The motor bay of an outdoor carrier has a lift-off cover that must keep out dust and splashed water to IP54. Please design the seal between cover and deck.

All sizes are from the middle of the opening. The deck's opening is 498 mm across by 385 mm along, with 10 mm corners. The cover is 548 x 435 mm, in 2 mm aluminium. Ten M6 screws hold it: six at 262 mm to either side, at 0 and 205.5 mm fore and aft; four at 87.3 mm to either side, 205.5 mm fore and aft. They go into rivet nuts whose heads are 13 mm across and stand 3.5 mm above the deck. The cover is pulled down onto these heads. It must not bow between the screws, and it comes off for service. Twenty a year.

The rivet nuts' heads fix the gap at 3.5 mm, so the seal only has to be thicker than that and soft. I take 5 mm closed-cell EPDM foam. It is squeezed by 30% however hard the screws are turned, and closed cells don't soak up water.

The risk is a cover that bows between screws and opens the joint. Squeezed, this foam pushes back with about 25 kPa. Over the full 25 mm lap that is 0.6 N per mm of edge. A band only 12 mm wide, centred on the screw lines, halves it to 0.3 N/mm.

A 12 mm band can't surround a 13 mm head, so at each screw it widens to a 24 mm square with rounded corners. The hole there is 13.5 mm, which leaves at least 5 mm of foam on every side and so an unbroken seal. The squares end at the cover's edge and stay 1 mm short of the opening.

The laser cuts it in one piece, so there are no joints in the corners to leak.

The part in build123d (millimetres):

```python
"""Drive gasket. x runs across and y forward; the middle of the opening is at x = 0, y = 367.5, and the deck's top at z = 0."""

from build123d import *

SIDES = (-1, 1)
BAYS = {"drive": (150, 585, 3), "ram": (595, 1085, 3), "battery": (1095, 1700, 4)}  # each cover: from y, to y, screws a side
COVER_X = 274
COVER_EDGE = 12
END_SCREWS = 4
RIVET_NUT_HEAD = 13
GASKET_T = 5
GASKET_W = 12


def cover_screws(bay):
    start, end, count = BAYS[bay]
    rows, x = [start + COVER_EDGE + k * (end - start - 2 * COVER_EDGE) / (count - 1) for k in range(count)], COVER_X - COVER_EDGE
    ends = [(2 * x * k / (END_SCREWS - 1) - x, y) for k in range(1, END_SCREWS - 1) for y in (rows[0], rows[-1])]
    return [(s * x, y) for s in SIDES for y in rows] + ends * (bay != "ram")


def holes(spots, d):
    """Holes in the sketch that is being drawn."""
    with Locations(*spots):
        Circle(d / 2, mode=Mode.SUBTRACT)


bay = "drive"

start, end, _ = BAYS[bay]
width, length = 2 * (COVER_X - COVER_EDGE), end - start - 2 * COVER_EDGE
with BuildPart() as seal:
    with BuildSketch():
        with Locations((0, (start + end) / 2)):
            Rectangle(width + GASKET_W, length + GASKET_W)
            Rectangle(width - GASKET_W, length - GASKET_W, mode=Mode.SUBTRACT)
        with Locations(*cover_screws(bay)):
            RectangleRounded(2 * COVER_EDGE, 2 * COVER_EDGE, 8)
        holes(cover_screws(bay), RIVET_NUT_HEAD + 0.5)
    extrude(amount=GASKET_T)

result = seal.part
```
